- Carries one coil of a 200 V class motor and insulates it from its iron tooth. 240,000 a year.
- Tooth: 4.2 mm wide, 26.25 mm long along the motor, straight. It is entered from its outer end, and is free from radius 14.8 to a flat yoke at radius 25.2.
- Neighbours: an equal coil every 30°, which must not touch.
- Coil: 84 turns of 0.44 mm enamelled wire, wound before assembly, in layers.
- Ends, from the stack's front face: a circuit board rests on the part at 30.7 mm behind; at most 5 mm is free ahead.
- The winding reaches 120 °C. Everything is later cast in epoxy.

The wall between wire and iron must be unbroken, yet every tenth of a millimetre is lost to copper. A one-piece bobbin has no seam for a spark to find. Glass-filled, flame-retardant PBT bears 120 °C and flows into 0.8 mm walls.

Two slides form the tooth's window and meet in the middle, where it is 4.3 x 26.4 mm. From there it opens by 0.5° both ways, so neither slide drags and the tooth slips in. The mould's halves form the winding room, 8.6 mm between cheeks.

The cheeks follow the coil's 30° share of the circle, less 0.1 mm a side: 7.8 mm wide at the bore, 12.8 mm at the yoke. Neighbours so stay 0.2 mm apart. They stand 4.4 mm past the stack at the front and carry the board at the rear. The core's corners have a 0.9 mm radius, which the wire can follow.

The part in FreeCAD (millimetres):

```python
"""Tooth insulator. A bobbin in one piece, so that its wall is unbroken between wire and iron."""

import math
import FreeCAD as App
import Part
from FreeCAD import Vector

SHEET_T = 0.5
SHEETS = 52
STACK_L = SHEETS * SHEET_T
TEETH = 12
TOOTH_W = 4.2
TIP_R = 14.8
YOKE_R = 25.2
LOCK_RISE = 0.25
LINER_T, LINER_PLAY, LINER_DRAFT, LINER_R, CAP_T, CHEEK_H = 0.8, 0.05, 0.5, 0.9, 0.8, 4.4  # tooth insulator
COIL_GAP = 0.1
WINDOW_L = STACK_L + LOCK_RISE + LINER_PLAY


def tan(a):
    return math.tan(math.radians(a))


HALF_PITCH = 180 / TEETH
CHEEK_T = LINER_T + 0.05
LINER_X = (TIP_R + LINER_PLAY, YOKE_R - LINER_PLAY)
LINER_Y = TOOTH_W / 2 + LINER_PLAY
COIL_X = (LINER_X[0] + CHEEK_T, LINER_X[1] - CHEEK_T)


def coil_reach(x):
    """Half the width of a tooth's share of the slots."""
    return x * tan(HALF_PITCH) - COIL_GAP


def round_tooth(x, half_width, past_ends, r):
    """A rounded rectangle about the tooth, across X."""
    y = half_width - r
    low, high = r - past_ends, WINDOW_L + past_ends - r
    corners = []
    for i, (cy, cz) in enumerate([(y, high), (-y, high), (-y, low), (y, low)]):
        angles = [math.radians(90 * i + a) for a in (0, 45, 90)]
        corners.append([Vector(x, cy + r * math.cos(a), cz + r * math.sin(a)) for a in angles])
    edges = []
    for i, corner in enumerate(corners):
        edges.append(Part.Arc(*corner).toShape())
        edges.append(Part.LineSegment(corner[2], corners[(i + 1) % 4][0]).toShape())
    return Part.Wire(edges)


def tooth_window():
    """The way for the tooth through its bobbin; two cores that meet in the middle form it."""
    middle = sum(LINER_X) / 2
    flare = (LINER_X[1] - middle) * tan(LINER_DRAFT)
    sections = [
        round_tooth(x, LINER_Y + d, LINER_PLAY + d, 0.15 + d)
        for x, d in ((LINER_X[0], flare), (middle, 0), (LINER_X[1], flare))
    ]
    return Part.makeLoft(sections, True, True)


def bobbin_core():
    """What the wire is wound on."""
    outline = round_tooth(LINER_X[0] + LINER_T / 2, LINER_Y + LINER_T, CAP_T + LINER_PLAY, LINER_R)
    return Part.Face(outline).extrude(Vector(LINER_X[1] - LINER_X[0] - LINER_T, 0, 0))


def cheek(x):
    """An end wall of the bobbin, drafted both ways from the middle of the tooth."""
    reach = coil_reach(x)
    sections = []
    for y in (-reach, 0, reach):
        d = abs(y) * tan(LINER_DRAFT)
        x0, x1 = x + d, x + CHEEK_T - d
        z0, z1 = -CHEEK_H + d, WINDOW_L + CHEEK_H - d
        sections.append(Part.makePolygon([
            Vector(x0, y, z0), Vector(x1, y, z0), Vector(x1, y, z1), Vector(x0, y, z1), Vector(x0, y, z0),
        ]))
    return Part.makeLoft(sections, True, True)


bobbin = bobbin_core()
for x in (LINER_X[0], COIL_X[1]):
    bobbin = bobbin.fuse(cheek(x))
bobbin = bobbin.removeSplitter().cut(tooth_window())

result = bobbin
Part.show(result)
```
